Short conveyor rollers carry circuit-board magazines. Each turns on a fixed axle between two upright sheet walls.

- Walls: 56 mm apart inside, with 4.5 mm holes on the axle's line. The axle must also hold them at that distance.
- Roller: 52 mm long, centred between the walls, with a flanged ball bearing in each end. Bearing: 8 mm bore, 16 mm outside, 5 mm wide, including a 1 mm flange that lies against the roller's end face.
- The inner ring measures about 10.5 mm outside; nothing else may rub on the bearing.
- Load: up to 150 N across the roller.
- Clean electronics hall: no flaking coating, no rust.
- 1,120 a year.

With more than a thousand a year, this should come off a bar lathe complete. Stainless 303 turns well and needs no coating that could flake.

The axle is 56 mm long, so its end faces set the distance between the walls. Each end has an M4 thread, 10 mm deep, for a screw through the wall. Drawn tight, axle and walls become one frame.

The ends are 8 mm in diameter for 6 mm, and the middle is 10 mm for 44 mm. That step is the bearing's shoulder, and at 10 mm it touches the inner ring only. The bearing ends 1 mm short of the wall, so flange and seal run free. The load enters about 3.5 mm from each wall, so bending is slight, and the diameters follow from the bearing. Chamfers of 0.3 mm help the rings on.

CAD program (build123d, mm):

```python
"""Roller axle."""

from itertools import pairwise
from math import radians, tan
from build123d import *

PITCH = {3: 0.5, 4: 0.7, 5: 0.8, 6: 1.0, 8: 1.25}
TAP_DRILL = {3: 2.5, 4: 3.3, 5: 4.2, 6: 5.0, 8: 6.8}
DRILL_POINT = 118
LANE_GAP = 56
ROLLER_L = 52
SMALL_BEARING = (8, 16, 5)
SMALL_SHOULDER = 10
WAYS = {"+z": Rot(0, 0, 0), "-z": Rot(180, 0, 0), "+x": Rot(0, 90, 0), "-x": Rot(0, -90, 0), "+y": Rot(-90, 0, 0), "-y": Rot(90, 0, 0)}
CUT = Mode.SUBTRACT


def at(x, y, z, way="+z"):
    """A place whose own z axis points that way."""
    return Pos(x, y, z) * WAYS[way]


def outline(points, plane=Plane.XY, radius=0):
    """A closed outline, its corners rounded if a radius is given."""
    with BuildSketch(plane) as sketch:
        Polygon(*points, align=None)
        if radius:
            fillet(sketch.vertices(), radius)
    return sketch.sketch


def stepped(zs, ds, edge=0.5):
    """(radius, z) along a turned outside whose diameters ds lie between the zs, each outer corner chamfered."""
    points = []
    for k, (d, (low, high)) in enumerate(zip(ds, pairwise(zs))):
        points += [(d / 2 - edge, low), (d / 2, low + edge)] if k == 0 or ds[k - 1] < d - edge else [(d / 2, low)]
        points += [(d / 2, high - edge), (d / 2 - edge, high)] if k == len(ds) - 1 or ds[k + 1] < d - edge else [(d / 2, high)]
    return points


def half_section(outside, inside=None):
    """What is revolved about z: the outside, and the bore or the axis, both with z rising."""
    inside = inside or [(0, outside[0][1]), (0, outside[-1][1])]
    return outline([*outside, *reversed(inside)], Plane.XZ)


def blind_threads(seats, size, depth):
    """Tapped holes in the piece being built: the thread, and under it three pitches of tap drill with its point."""
    core, bottom = TAP_DRILL[size] / 2, -depth - 3 * PITCH[size]
    profile = [(0, 0), (size / 2, 0), (size / 2, -depth), (core, -depth), (core, bottom), (0, bottom - core / tan(radians(DRILL_POINT / 2)))]
    tool = Solid.revolve(outline(profile, Plane.XZ).face(), 360, Axis.Z)
    with Locations(*seats):
        add(tool, mode=CUT)


AXLE_SHOULDER = ROLLER_L / 2 + 1 - SMALL_BEARING[2]
ROLLER_AXLE_OUTSIDE = stepped((-LANE_GAP / 2, -AXLE_SHOULDER, AXLE_SHOULDER, LANE_GAP / 2), (SMALL_BEARING[0], SMALL_SHOULDER, SMALL_BEARING[0]), 0.3)
ROLLER_AXLE_THREAD = 10

with BuildPart() as axle:
    revolve(half_section(ROLLER_AXLE_OUTSIDE), Axis.Z)
    blind_threads([at(0, 0, LANE_GAP / 2), at(0, 0, -LANE_GAP / 2, "-z")], 4, ROLLER_AXLE_THREAD)

result = axle.part
```
